- Carries a share of the table of a stone engraving machine across the bed, between two side beams whose inner faces are 1610 mm apart.
- On top it takes a flat steel pad, 1500 long, 40 wide and 12 thick. The pad's underside is 489.5 mm above the floor. Its M8 threads go right through.
- Cross members below reach up to 370 mm above the floor.
- Load: 3.7 kN, spread over the middle 1300 mm.
- The finished bed is heated for stress relief, then painted. It stands in a wet shop with abrasive slurry.
- 840 a year.

Over a 1610 mm span, 3.7 kN calls for depth more than width. I take a 60 x 80 x 5 tube in S235, set upright and sawn square to length. The load bends it with about 0.89 kN m. Its section modulus is near 26,000 mm³, so it sees 34 MPa even without help from the pad. Stiffness matters more: alone it would sag about 1.1 mm, and with the pad welded on about 0.6.

The tube's corners have a 10 mm radius, which leaves a flat 40 mm wide on top, just what the pad needs. The closed top wall also shuts the pad's threads from below.

Both ends are welded shut against the side beams, so the air inside must get out during welding and stress relief. One 10 mm vent does that, 60 mm from an end. It is in the underside, where slurry does not run in.

The model, in build123d:

```python
"""Bearer. Along x, z up; the origin is in the middle of the tube, 449.5 above the floor."""

from build123d import *

UP, DOWN, RIGHT, LEFT, BACK, FRONT = (Vector(*v) for v in ((0, 0, 1), (0, 0, -1), (1, 0, 0), (-1, 0, 0), (0, 1, 0), (0, -1, 0)))
BED_X = 905  # middle of side beams and legs
SIDE = 200
INNER = BED_X - SIDE / 2
BEARER = (60, 80, 5)
VENT_D, VENT_END = 10, 60  # lets the air out of a closed tube in welding and stress relief
LOW = (Align.CENTER, Align.CENTER, Align.MIN)


def pose(at=(0, 0, 0), z=UP, x=None):
    """A place whose own z and x lie along the given directions."""
    z = Vector(z)
    return Plane(Vector(*at), Vector(x) if x is not None else (BACK if abs(z.X) > 0.9 else RIGHT), z).location


def rods(d, length, points, way=UP, mode=Mode.ADD):
    with Locations(*[pose(p, way) for p in points]):
        Cylinder(d / 2, length, align=LOW, mode=mode)


def holes(d, depth, points, way=DOWN):
    """Holes from the points along way; a thread that goes through is a hole of its major diameter."""
    rods(d, depth, points, way, Mode.SUBTRACT)


def tube_section(wide, high, wall):
    """Cold-formed hollow section."""
    with BuildSketch() as section:
        RectangleRounded(wide, high, 2 * wall)
        RectangleRounded(wide - 2 * wall, high - 2 * wall, wall, mode=Mode.SUBTRACT)
    return section.sketch


def length_of(section, length):
    """A section drawn along x, half to each side."""
    extrude(Plane.YZ * section, amount=length / 2, both=True, dir=RIGHT)


tube = BEARER
length = 2 * INNER
face = DOWN

_, high, wall = tube
with BuildPart() as part:
    length_of(tube_section(*tube), length)
    holes(VENT_D, wall, [(length / 2 - VENT_END, 0, face.Z * high / 2)], -face)

result = part.part
```
